Upper half of the metal housing of a QSFP+ cable plug; 100,000 a year. Datum: centre of the tip; x across, y rearward, z up from the underside of the part that enters the cage. Sizes in mm.
- Cage: 18.35 wide, top at z 8.5 to y 52.4, then at most z 11.9 and y 72.4. Stop face at y 4.2 in a top recess at least 10.6 wide and 1.2 deep. Side flaps catch at y 33.8, with 125 N, and must slide off when lifted. Key groove in the top at x −8.2 to −7.2, 1.5 deep, to y 20.5.
- Card: 16.4 x 1.0, underside z 2.25; edge notches 2.4 long, 0.9 deep, at y 15; pushed with 60 N.
- Release slider, 0.5 thick: arms at x ±8.75, dipping to ±7.8 at y 33.5 to 35.6 for the cage's flaps, bridge over the top from y 67.8 to 71.4; travels 1.8 back. Springs 1.6 in diameter at x ±7.5, y 51.95 to 58.75, z 3.2.
- Cable boot: flange 12 x 10.8, y 66.2 to 68.4, centre z 5.1; behind it 10.2 square, corners rounded by 3. Taped cables ahead of it, 8.8 square.
- Lower shell: meets at z 2.9; side hooks at y 9.35 to 10.25, z 4.1 to 5.25; M2 screws rise at x ±6.5, y 63.3, reaching z 6.65.

The card leaves 0.975 mm per side for wall and play, and the piece needs channels, seats and ribs in one body. That points to die-cast zinc, nickel plated.

The stop recess is 16.4 mm wide and 1.5 deep. Ribs 2.3 mm long stand in the card's notches and take the 60 N. The latch shoulders have a 0.4 mm wide chamfer, so that a flap lifted almost to the side slides off.

At the nose, the lower shell's hooks reach over a tooth whose top is at z 4.05, 0.05 mm below them. At the rear, M2 threads engage for 6.65 − 2.9 = 3.75 mm, with 0.9 mm of metal between each hole and both the cable saddle and the slider's channel.

The thinnest roof is 0.65 mm, where the bridge's seat passes over the flange groove. The seat's upper corners are rounded by 0.5 mm to clear the bends of the bridge.

CAD program (FreeCAD, mm):

```python
"""QSFP upper shell."""

import math

import FreeCAD as App
import Part
from FreeCAD import Vector

DRAFT, CORNER, EDGE, PLAY, ROOM = 2, 0.5, 0.3, 0.05, 0.15  # PLAY in joints, ROOM beside what slides
Q_STROKE = 1.8
SPRING_FITTED = 6.8
SPRING_SEAT = 1.8
CABLE_D = 4.2
WRAP_T, SQUEEZE, SADDLE_RELIEF = 0.3, 0.1, 0.2  # copper tape over the folded braid: each shell presses it in, and it bulges sideways
TAPE_T = WRAP_T - SQUEEZE  # drawn as squeezed, without the bulge
CARD_T = 1.0
RIB_L = 2.3
RIB_W = 0.8
RIB_R = 0.4
Q_W, Q_H, Q_INSERT, Q_STOP, Q_SHOULDER = 18.35, 8.5, 52.4, 4.2, 33.8
Q_CARD_W = 16.4
Q_CARD_Z = 2.25
Q_LEAD = 0.4  # chamfer of the shoulders: a cage flap that is lifted so near to the side slides off
Q_CARD_END = 28
Q_NOTCH_Y = 15
Q_END = 71.4
Q_TOP = 11.9
Q_SEAM = 2.9
Q_ROOF = 5.3
Q_AXIS = 5.1
Q_HUMP_Y = 57.5
Q_HUMP_R = 6
Q_RECESS_W, Q_RECESS_DEEP, Q_KEY_W, Q_KEY_L = 16.4, 1.5, 1.0, 20.5
Q_POST_Y = 7.6
Q_HOOK_Y, Q_HOOK_END, Q_HOOK_Z = 9.5, 10.4, 4.1  # the lower shell hooks over a tooth of the upper one, and is swung shut about it
Q_SCREW_X = 6.5
Q_SCREW_Y = 63.3
Q_SCREW_D = 2
Q_TAP_DEEP = 5
Q_ROOMS = [(7.1, 5.2, 30, 6.2), (6.3, 5.2, 25, 7.7), (6.8, 22, 49, 7.7), (5.9, 45, 61, 7.7),
           (5.9, 55.6, 61, 10.3), (6.3, 66, 68.6, 10.6)]  # half width, from, to, ceiling
Q_BUNDLE = 2 * CABLE_D
Q_BUNDLE_R = CABLE_D / 2
Q_BUNDLE_Y = 60
Q_BOOT = 10.2
Q_BOOT_R = 3
Q_FLANGE = (66.2, 68.4)
Q_T = 0.5
Q_ARM_X = 8.75
Q_DIP_X = 7.8
Q_ARM_TOP = 7.3
Q_TIP_Y = 31.4
Q_EAR_END = 38.4
Q_LUG_Y = 51.7
Q_LUG_ROOT = 52.7
Q_BRIDGE_Y = 67.8
Q_TAIL_END = 77
Q_LUG_Z = (2.1, 3.7)
Q_SPRING_X = 7.5
Q_SPRING_Y = Q_LUG_Y + Q_T / 2
Q_SPRING_Z = Q_SEAM + 0.3
Q_PLAY = 0.1  # at each side of the slider
Q_ARM_SEAT, Q_DIP_SEAT, Q_ARM_ROOF = Q_ARM_X - Q_T / 2 - Q_PLAY, Q_DIP_X - Q_T / 2 - PLAY, Q_ARM_TOP + Q_PLAY
Q_CHANNELS = [(Q_ARM_SEAT, Q_SHOULDER, Q_TAIL_END, 2.0, Q_ARM_ROOF), (Q_ARM_SEAT, Q_LUG_ROOT - 0.2, Q_TAIL_END, 1.2, Q_ARM_ROOF),
              (Q_ARM_SEAT, Q_BRIDGE_Y, Q_TAIL_END, 1.2, Q_TOP + 1), (Q_DIP_SEAT, Q_TIP_Y - 0.2, Q_EAR_END, Q_SEAM, 5.8),
              (Q_DIP_SEAT, Q_SHOULDER, 42.2, Q_SEAM, Q_ARM_ROOF), (Q_DIP_SEAT, Q_SHOULDER, Q_EAR_END + Q_STROKE, 1.4, Q_SEAM)]  # floor, y and z from, to


def block(x0, x1, y0, y1, z0, z1):
    return Part.makeBox(x1 - x0, y1 - y0, z1 - z0, Vector(x0, y0, z0))


def pocket(half, y0, y1, ceiling, r=CORNER, saddle=False):
    """A cored room, drafted from its mouth at the seam to its ceiling. A saddle is rounded along y only."""
    height = ceiling - Q_SEAM
    inset = height * math.tan(math.radians(DRAFT))
    long = (y1 - y0) / 2
    room = Part.makeWedge(-half, 0, -long, inset - long, inset - half,
                          half, height, long, long - inset, half - inset)
    room.Placement = App.Placement(Vector(0, (y0 + y1) / 2, Q_SEAM), App.Rotation(Vector(1, 0, 0), 90))
    if r:
        if saddle:
            edges = [e for e in room.Edges if e.BoundBox.ZMin > ceiling - 0.01 and e.BoundBox.XLength < 0.01]
        else:
            edges = [e for e in room.Edges if e.BoundBox.ZMax > ceiling - 0.01]
        room = room.makeFillet(r, edges)
    return room


def both(solid):
    return solid.fuse(solid.mirror(Vector(0, 0, 0), Vector(1, 0, 0)))


def card_ribs(x0, x1, y, z0, z1):
    """Rounded to clear the routed corners of the card's notches."""
    rib = block(x0, x1, y - RIB_L / 2, y + RIB_L / 2, z0, z1)
    edges = [e for e in rib.Edges if e.BoundBox.XMax < x0 + 0.01 and e.BoundBox.YLength < 0.01]
    return both(rib.makeFillet(RIB_R, edges))


def q_channels():
    """For the slider's arms; their ends are the latch shoulders and the slider's stops."""
    lead = [(Q_W / 2 - Q_LEAD, Q_SHOULDER), (Q_W / 2 + Q_LEAD, Q_SHOULDER - 4 * Q_LEAD), (Q_W / 2 + Q_LEAD, Q_SHOULDER)]
    z0 = Q_CHANNELS[-1][3]
    outline = Part.makePolygon([Vector(x, y, z0) for x, y in [*lead, lead[0]]])
    return [*[block(x, Q_W, *rest) for x, *rest in Q_CHANNELS],
            Part.Face(outline).extrude(Vector(0, 0, Q_ARM_ROOF - z0))]


def q_hook_seat():
    seat = block(-Q_W, Q_W, Q_POST_Y, Q_HOOK_END, Q_HOOK_Z - PLAY, Q_ROOF)
    low = [e for e in seat.Edges if e.BoundBox.YMin > Q_HOOK_END - 0.01 and e.BoundBox.ZMax < Q_HOOK_Z - PLAY + 0.01]
    seat = seat.makeFillet(EDGE, low)
    high = [e for e in seat.Edges if e.BoundBox.YMin > Q_HOOK_END - 0.01 and e.BoundBox.ZMin > Q_ROOF - 0.01]
    return seat.makeFillet(CORNER, high)


def q_key_groove():
    return block(-Q_RECESS_W / 2, Q_KEY_W - Q_RECESS_W / 2, 0, Q_KEY_L, Q_H - Q_RECESS_DEEP, Q_TOP)


def q_rooms():
    """All that is cored out of the upper shell: channels, spring seats, rooms, saddles for tape and boot"""
    end = Q_SPRING_Y + SPRING_FITTED  # the springs bear in the upper shell, where they are fitted
    seat = block(Q_SPRING_X - SPRING_SEAT / 2, Q_W, Q_LUG_Y - 0.5, end, Q_LUG_Z[0] - Q_PLAY, Q_SPRING_Z + SPRING_SEAT / 2)
    return [*[both(cut) for cut in (*q_channels(), seat)],
            *[pocket(*room) for room in Q_ROOMS],
            pocket(Q_BUNDLE / 2 + TAPE_T + SADDLE_RELIEF, Q_BUNDLE_Y, Q_FLANGE[1], Q_AXIS + Q_BUNDLE / 2 + TAPE_T, Q_BUNDLE_R + TAPE_T, True),
            pocket(Q_BOOT / 2 + 0.2, Q_FLANGE[0] + 1, Q_END + 1, Q_AXIS + Q_BOOT / 2, Q_BOOT_R, True)]


nose = [(CORNER, Q_ROOF), (0, Q_ROOF + CORNER), (0.1, Q_H)]
profile = [
    Vector(-Q_W / 2, y, z)
    for y, z in [(Q_HUMP_Y, Q_TOP), (Q_END, Q_TOP), (Q_END - 0.2, Q_SEAM), (Q_HOOK_Y, Q_SEAM), (Q_HOOK_Y, Q_ROOF), *nose, (Q_INSERT, Q_H)]
]
chord = profile[0] - profile[-1]
sagitta = Q_HUMP_R - math.sqrt(Q_HUMP_R**2 - (chord.Length / 2) ** 2)
middle = (profile[0] + profile[-1]) * 0.5 + Vector(0, -chord.z, chord.y).normalize() * sagitta
hump = Part.Arc(profile[-1], middle, profile[0]).toShape()
shell = Part.Face(Part.Wire([*Part.makePolygon(profile).Edges, hump])).extrude(Vector(Q_W, 0, 0))
shell = shell.makeFillet(
    EDGE, [e for e in shell.Edges if abs(e.CenterOfMass.x) > 1 and e.BoundBox.ZMin > Q_H - 0.01]
)

# Recess with the stop face, key groove, seats of the hook and of the slider's bridge
for seat in (
    block(-Q_RECESS_W / 2, Q_RECESS_W / 2, -1, Q_STOP, Q_H - Q_RECESS_DEEP, Q_TOP),
    q_key_groove(),
    q_hook_seat(),
    block(-Q_W, Q_W, Q_BRIDGE_Y, Q_TAIL_END, Q_TOP - Q_T - ROOM, Q_TOP + 1),
):
    shell = shell.cut(seat).removeSplitter()

# Rooms, the card's bay and ribs, tapped holes
for room in q_rooms():
    shell = shell.cut(room).removeSplitter()
shell = shell.cut(pocket(Q_CARD_W / 2 + ROOM, Q_STOP, Q_CARD_END + 1, Q_CARD_Z + CARD_T + 0.1, 0)).removeSplitter()
rib = Q_CARD_W / 2 + 2 * PLAY  # under the seam the ribs also centre the lower shell
ribs = card_ribs(rib - RIB_W, rib, Q_NOTCH_Y, Q_CARD_Z + 0.2, Q_ROOF).fuse(
    both(block(rib, rib + ROOM, Q_NOTCH_Y - RIB_L / 2, Q_NOTCH_Y + RIB_L / 2, Q_SEAM, Q_ROOF))
)
shell = shell.fuse(ribs).removeSplitter()
shell = shell.cut(
    both(Part.makeCylinder(Q_SCREW_D / 2, Q_TAP_DEEP, Vector(Q_SCREW_X, Q_SCREW_Y, Q_SEAM)))
).removeSplitter()

# Round corners under the bends of the slider's bridge
bends = [
    e for e in shell.Edges
    if e.BoundBox.XLength < 0.01
    and e.CenterOfMass.y > Q_BRIDGE_Y + 0.01
    and abs(e.CenterOfMass.z - (Q_TOP - Q_T - ROOM)) < 0.01
]
result = shell.makeFillet(Q_T, bends)
Part.show(result)
```
